A toy robot finds its ball by infrared light at 940 nm, and this piece is the window in front of each receiver. It should keep room light out and hold the receiver straight. The window drops from above into a seat 8.7 mm wide and 4.55 mm deep from front to back, with walls 7.1 mm high. The seat opens to the front through a mouth 7.4 mm wide and to the back through a gap 5.2 mm wide (5.6 mm at the front window of the three). The receiver is a flat-topped cylinder, 3.0 mm in diameter and 3.9 mm long overall. That includes a flange at its rear, 3.8 mm across and 1 mm thick. It goes in from behind and is glued. Indoor use; expect fingers and the odd knock. Each robot has three, so 300,000 a year.

One block does both jobs, filter and holder. The material is polycarbonate dyed black: it passes 940 nm, stops visible light and stands knocks.

The block is 8.6 mm wide, 7 mm high and 4.4 mm deep. That leaves 0.05 mm at each side of the seat, enough for glue while keeping the window square. It is wider than the mouth, so it can't be pushed out forwards.

A 3.16 mm blind hole from behind centres the receiver. The receiver's flange rests on the back face and sets the depth, which leaves 0.15 mm between its tip and the bottom of the hole. In front of it stand 1.35 mm of plastic, thin enough to pass the light and thick enough for a finger. The hole widens at its mouth to lead the receiver in, and the sides taper 0.6° so that the block leaves a simple mould.

The part in build123d (millimetres):

```python
"""Sensor window. The origin is in the middle of its front face; z runs back toward the receiver, and y is up."""

import math
from build123d import *

LEAST_DRAFT = 0.6
EYE_W = 8.6
EYE_H = 7.0
EYE_L = 4.4
RECEIVER_D, RECEIVER_H = 3.0, 3.9


def tan(degrees):
    return math.tan(math.radians(degrees))


def rect(x0, y0, x1, y1, r=0.0):
    (x0, x1), (y0, y1) = sorted((x0, x1)), sorted((y0, y1))
    return [(x0, y0, r), (x1, y0, r), (x1, y1, r), (x0, y1, r)]


def outline(points, z=0.0, inset=0.0):
    """A closed wire through (x, y) or (x, y, corner radius), anticlockwise, moved in by inset (one number, or one for each edge)."""
    count, corners = len(points), []
    insets = inset if isinstance(inset, list) else [inset] * count
    for k, point in enumerate(points):
        before, here, after = (Vector(*points[(k + j) % count][:2], z) for j in (-1, 0, 1))
        a, b = (here - before).normalized(), (after - here).normalized()
        turn = a.cross(b).Z
        here += (b * insets[k - 1] - a * insets[k]) / turn
        if len(point) < 3 or not point[2]:
            corners.append([here])
            continue
        r, half = max(point[2] - math.copysign(1, turn) * insets[k], 0.1), math.acos(a.dot(b)) / 2
        corners.append([here - a * r * math.tan(half), here + (b - a).normalized() * r * (1 / math.cos(half) - 1), here + b * r * math.tan(half)])
    edges = []
    for corner, following in zip(corners, corners[1:] + corners[:1]):
        edges += [Edge.make_three_point_arc(*corner)] if len(corner) == 3 else []
        edges.append(Edge.make_line(corner[-1], following[0]))
    return Wire(edges)


def prism(points, z0, z1, draft=0.0, inset=0.0):
    """The outline at z0, drawn to z1; it narrows on the way by the draft."""
    if not draft:
        return Solid.extrude(Face(outline(points, z0, inset)), (0, 0, z1 - z0))
    return Solid.make_loft([outline(points, z0, inset), outline(points, z1, inset + abs(z1 - z0) * tan(draft))], ruled=True)


def lathe(points):
    """The section of a round piece, from (radius, z) or (radius, z, corner radius), anticlockwise."""
    return Plane.XZ * Face(outline(points))


r, floor = RECEIVER_D / 2 + 0.08, EYE_L + 1 - RECEIVER_H - 0.15
with BuildPart() as eye:
    add(prism(rect(-EYE_W / 2, -EYE_H / 2, EYE_W / 2, EYE_H / 2, 0.4), EYE_L, 0, LEAST_DRAFT))
    revolve(lathe([(0, floor), (r, floor), (r + 0.03, EYE_L - 0.3), (r + 0.2, EYE_L), (0, EYE_L)]), Axis.Z, mode=Mode.SUBTRACT)

result = eye.part
```
